All water in our pool robot must go through the filter mesh, so the joint round the filter has to be tight. Three parts land side by side on one flat ledge: the filter's flange, a 1.2 mm lid rib and a 1.8 mm wall of the rear cover. Each stops 2.1 mm above the ledge.

The ledge slopes 6.3° down toward the front. In its plane, x forward, the seat runs from x = -28.6 to 134.5 and y = ±132.4, with front corners of 22 mm. The filter's opening in it runs from x = -5.2 to 128 and y = ±126.7. Two hinge posts stand through the seat at x = -24.5 to -8.8, y = ±79 to 82.8. Ahead of each post the ledge is notched right through, from x = -9.2 to the filter's opening, y = ±77.5 to 84.3; the space below leads to the pump. The lid is opened after every run, so the seal must recover and stay put. Chlorinated water, hand-closed lid. We need 30,000 a year.

Three separate parts will never land at exactly the same height, so the seal has to be soft. I use EPDM foam, which stands pool water and recovers after each opening. At 3 mm it is squeezed by 0.9 mm, or 30%, in the 2.1 mm gap. That leaves travel for uneven parts without making the lid hard to shut.

One flat piece avoids joints between the three landings. It is cut from self-adhesive sheet on a steel-rule die, and the adhesive keeps it down when the lid lifts. The band is about 5.4 mm wide at front and sides and some 23 mm deep at the rear, where the cover's wall lands. Two small windows let the hinge posts through, with a few tenths of clearance at their sides. Their front edges have no clearance: the foam starts at x = -9.4, 0.6 mm behind the post's front and 0.2 mm behind the notch's rear edge, so that it presses on the post and covers the notch. If it started at x = -8.4, 0.4 mm ahead of the post, a slit of some 0.4 x 4 mm at each post would let water past the mesh. The foam is stuck down from its rear edge, flush with the ledge's, so that the posts don't push it forward.

CAD program (build123d, mm):

```python
"""Filter gasket. Soft, self-adhesive EPDM foam. The filter's flange, the lid's rib and the rear cover's wall all land on it, so that water reaches the pump only through the mesh."""

import math
from build123d import *

DRAFT = 0.6  # degrees; prism's default, not used on this die-cut piece
TILT = 6.3
HINGE_Y = 82.5
POST_T = 3.2
SILL_X = -28.4
REBATE = 2.4
GASKET_T = 3
BASKET_RIM = (-8, 130.5, 130, 20)
AXES = {"z": lambda u, v, h: Vector(u, v, h), "y": lambda u, v, h: Vector(u, h, v), "x": lambda u, v, h: Vector(h, u, v)}


def tan(degrees):
    return math.tan(math.radians(degrees))


def rect(u0, u1, v0, v1, r=0):
    return [(u0, v0, r), (u1, v0, r), (u1, v1, r), (u0, v1, r)]


def outline(corners, h, axis="z", inset=0.0):
    """A closed sketch through corners (u, v[, radius]) at h along the axis, set in by inset."""
    points = [Vector(c[0], c[1]) for c in corners]
    hand = math.copysign(1, sum(a.cross(b).Z for a, b in zip(points, points[1:] + points[:1])))
    turns = []
    for k, p in enumerate(points):
        a, b = (p - points[k - 1]).normalized(), (points[(k + 1) % len(points)] - p).normalized()
        bend = math.atan2(a.cross(b).Z, a.dot(b))
        left = (Vector(-a.Y, a.X) + Vector(-b.Y, b.X)).normalized()
        p = p + left * (hand * inset / math.cos(bend / 2))
        r = corners[k][2] if len(corners[k]) > 2 else 0
        r = max(r - inset * hand * math.copysign(1, bend), 0.2) if r else 0
        run = r * math.tan(abs(bend) / 2)
        crest = p + left * math.copysign(r / math.cos(bend / 2) - r, bend)
        turns.append([AXES[axis](q.X, q.Y, h) for q in (p - a * run, crest, p + b * run)])
    edges = []
    for turn, after in zip(turns, turns[1:] + turns[:1]):
        if (turn[2] - turn[0]).length > 1e-6:
            edges.append(Edge.make_three_point_arc(*turn))
        if (after[0] - turn[2]).length > 1e-6:
            edges.append(Edge.make_line(turn[2], after[0]))
    return Wire(edges)


def prism(corners, start, end, draft=DRAFT, axis="z", inset=0.0):
    """The sketch, true to size at start, extruded to end; it narrows by the draft on the way."""
    first = outline(corners, start, axis, inset)
    if not draft:
        return Solid.extrude(Face(first), AXES[axis](0, 0, end - start))
    return Solid.make_loft([first, outline(corners, end, axis, inset + abs(end - start) * tan(draft))], ruled=True)


def bay(grow, ahead=0.0, rear=-60):
    """The filter's flange in plan, so much larger, and drawn out to the rear."""
    _, x1, half, r = BASKET_RIM
    return [(rear, -half - grow), (x1 + grow + ahead, -half - grow, r + grow), (x1 + grow + ahead, half + grow, r + grow), (rear, half + grow)]


def filter_way():
    """The opening in ledge and gasket."""
    x0, x1, half, r = BASKET_RIM
    return [(x0 + 2.8, 3.3 - half, r - 7.3), (x1 - 3.3, 3.3 - half, r - 3.3), (x1 - 3.3, half - 3.3, r - 3.3), (x0 + 2.8, half - 3.3, r - 7.3)]


def gasket_outlines():
    """In the flat: its edge, the way for the filter, and a window for each hinge post, whose front edge presses on the post and covers the ledge's notch."""
    posts = [rect(SILL_X + 3.3, BASKET_RIM[0] - 1.3, *sorted((s * (HINGE_Y + 0.5), s * (HINGE_Y - POST_T - 0.5)))) for s in (1, -1)]
    return [[(round(c[0] / math.cos(math.radians(TILT)), 1), *c[1:]) for c in corners] for corners in (bay(REBATE - 0.3, rear=SILL_X), filter_way(), *posts)]


edge, *holes = gasket_outlines()
with BuildPart() as gasket:
    add(prism(edge, 0, GASKET_T, 0))
    add([prism(hole, -1, GASKET_T + 1, 0) for hole in holes], mode=Mode.SUBTRACT)

result = gasket.part
```
